The middle layer of a small servo's case surrounds the motor and must carry off its heat, about 2.3 W under lasting load. Datum: lower end z = 0, centre of the case x = y = 0.

- Length between the neighbouring case parts: 15.4 mm.
- It passes through a 41 × 20.7 mm frame opening, flush with neighbours of 40.5 × 20.2 mm.
- Each neighbour has a locating lip, 39.2 × 18.9 mm and 0.8 mm high, with 1.25 mm corners.
- Motor: 17 mm diameter, upright at x = -10.25.
- Sensor at x = 10: 9.5 mm square, with lugs reaching y = ±8.5.
- Four 2 mm screws pass at (±17.75, ±7.75) and clamp the stack.
- A lead seal, 5.6 mm wide, rises 0.8 mm into the lower edge at the +x end. Closing the case must squeeze its height from 3.2 to 2.9 mm.
- Dry, dusty surroundings; 100,000 a year.

Heat decides the material: aluminium 6063-T6 spreads the motor's 2.3 W over the outside of the case. Everything the part holds runs parallel to z, so one extruded section can include the walls, motor cradle and screw channels. Lengths are sawn, then faced, bored and rebated.

The cradle wraps about 250° of the motor and merges with the long walls. Its bore is 17.06 mm, leaving 0.03 mm all round for assembly and a short path for heat. The free walls are 1.2 mm thick, leaving 17.8 mm across for the sensor's 17 mm lugs.

The screw channels are 2.3 mm wide and open to the inside, which avoids four slender closed cores in the extrusion die. A 0.8 mm rebate at each end leaves a 0.55 mm rim, with 0.1 mm play around the neighbour's lip. A notch at the lower edge, 5.6 mm wide and 0.8 mm high, takes the lead seal and presses it onto the lead as the case closes.

CAD program (build123d, mm):

```python
"""Middle case, drawn at its height in the servo: the lower end, z = 0 in the brief, lies at z = 6.4 here."""

import math
from collections import namedtuple
from build123d import *

LENGTH, WIDTH, CORNER_R = 40.5, 20.2, 0.4
BAND_Z = 6.4
DECK_Z = 21.8
SCREW_X = 17.75
SCREW_Y = 7.75
RIM = 0.55
REBATE = 0.8
REBATE_R = 1.25
BAND_WALL, CRADLE_WALL, CRADLE_END_X, CRADLE_PLAY = 1.2, 1.2, -15, 0.06
CHANNEL_D, CORNER_FILL = 2.3, 3.6  # open screw channels
Gear = namedtuple("Gear", "module teeth shift pressure_angle", defaults=(20,))
MOTOR_PINION, FIRST_WHEEL = Gear(0.3, 9, 0.4), Gear(0.3, 51, -0.4)
THIRD_PINION, OUTPUT_WHEEL = Gear(0.5, 12, 0.3), Gear(0.5, 33, -0.3)
OUTPUT_X = 10
CENTRE_X = OUTPUT_X - THIRD_PINION.module * (THIRD_PINION.teeth + OUTPUT_WHEEL.teeth) / 2
MOTOR_X = CENTRE_X - MOTOR_PINION.module * (MOTOR_PINION.teeth + FIRST_WHEEL.teeth) / 2
MOTOR_D = 17
NOTCH_W = 5.6
CORNERS = [(sx, sy) for sx in (-1, 1) for sy in (-1, 1)]
SCREWS = [(sx * SCREW_X, sy * SCREW_Y) for sx, sy in CORNERS]


def level(z):
    return Plane.XY.offset(z)


def outline(z, inset=0.0, radius=CORNER_R):
    """The case's plan at height z, drawn in by inset all round."""
    with BuildSketch(level(z)) as plan:
        RectangleRounded(LENGTH - 2 * inset, WIDTH - 2 * inset, radius)
    return plan.sketch


def strip(z, x0, x1, width, *ys):
    with BuildSketch(level(z)) as plan:
        with Locations([((x0 + x1) / 2, y) for y in ys or (0,)]):
            Rectangle(x1 - x0, width)
    return plan.sketch


def band_section(bore_d):
    """The extruded section: a tube with a cradle for the motor and an open screw channel in each corner."""
    with BuildSketch() as cradle:
        with Locations((MOTOR_X, 0)):
            Circle(MOTOR_D / 2 + CRADLE_WALL)
        add(strip(0, -LENGTH, MOTOR_X, WIDTH), mode=Mode.SUBTRACT)
        add(strip(0, CRADLE_END_X, MOTOR_X, WIDTH))
    with BuildSketch() as voids:
        Rectangle(LENGTH - 2 * BAND_WALL, WIDTH - 2 * BAND_WALL)
        chamfer(voids.vertices(), CORNER_FILL)
        add(cradle.sketch, mode=Mode.SUBTRACT)
        with Locations(SCREWS):
            Circle(CHANNEL_D / 2)
        with Locations((MOTOR_X, 0)):
            Circle(bore_d / 2)
        fillet([v for v in voids.vertices() if min(math.dist((v.X, v.Y), s) for s in SCREWS) < CHANNEL_D and abs(v.X) < SCREW_X + 1], 0.25)
        fillet([v for v in voids.vertices() if abs(abs(v.Y) - WIDTH / 2 + BAND_WALL) < 1e-4 and abs(v.X) < -MOTOR_X], 0.4)
    with BuildSketch() as section:
        add(outline(0))
        add(voids.sketch, mode=Mode.SUBTRACT)
    return section.sketch


with BuildPart() as case:
    extrude(band_section(MOTOR_D + CRADLE_PLAY).moved(Location((0, 0, BAND_Z))), DECK_Z - BAND_Z, dir=(0, 0, 1))
    for z in (BAND_Z, DECK_Z - REBATE):
        extrude(outline(z, RIM, REBATE_R), REBATE, mode=Mode.SUBTRACT)
    extrude(strip(BAND_Z, LENGTH / 2 - 2, LENGTH / 2 + 1, NOTCH_W), REBATE, mode=Mode.SUBTRACT)  # for the grommet

result = case.part
```
